- Bearing for the knob on a fishing reel's handle; one at each end of the bore in the knob's metal core. The core runs on about 21 mm beyond the outer one.
- Inside: a fixed stainless spindle of 7.0 mm diameter.
- Outside: an aluminium core with a reamed 9.50 mm bore. Each end of the bore opens, at a square shoulder, into a recess of 11 mm diameter.
- A fixed face lies 1.1 mm outside each shoulder. The bush must keep the core off it and leave a little end float.
- Load: up to 90 N radially on the outer one, when the hand pushes with 60 N further out.
- It should spin freely with no oil, in salt water and sand.
- 20,000 a year, two to a reel.

Acetal runs dry on stainless steel and ignores salt water, and at 20,000 a year a moulded bush is cheap. One shape serves both ends.

The bore is 7.2 mm. The outside is 9.59 mm, pressed into 9.5 mm, and that closes the bore a little; the 0.2 mm of room is there to absorb it. The wall is about 1.2 mm, close to the flange's 1 mm, so the moulding cools evenly.

The bush is 6 mm long in all. The worst pressure is 90 / (7 × 6) = 2.1 MPa, light for acetal.

A flange of 10.7 mm diameter seats on the shoulder. At 1 mm thick it leaves 0.1 mm to the fixed face at each end, so the knob floats but does not rattle.

The flange has one flat, 4.9 mm from the axis, where the mould's gate is. The stub left by the gate then has 0.6 mm of room in the recess and can't hold the bush off its seat.

CAD program (FreeCAD, mm):

```python
"""Knob bush."""

import FreeCAD as App
import Part
from FreeCAD import Vector

SPINDLE_D = 7
KNOB_BUSH_D = 9.5
KNOB_BUSH_L = 6
KNOB_BUSH_FLANGE = (10.7, 1)
GATE_FLAT = 4.9  # from the axis: a flat on the bush's flange keeps the gate's stub off the core

bore, seat, (flange, t) = SPINDLE_D / 2 + 0.1, KNOB_BUSH_D / 2 + 0.045, KNOB_BUSH_FLANGE
bottom = Vector(0, 0, -t)
bush = Part.makeCylinder(flange / 2, t, bottom)
bush = bush.fuse(Part.makeCylinder(seat, KNOB_BUSH_L - t))
bush = bush.cut(Part.makeCylinder(bore, KNOB_BUSH_L, bottom))
bush = bush.cut(Part.makeBox(flange, flange, 2 * KNOB_BUSH_L, Vector(GATE_FLAT, -flange / 2, -KNOB_BUSH_L)))

result = bush.removeSplitter()
Part.show(result)
```
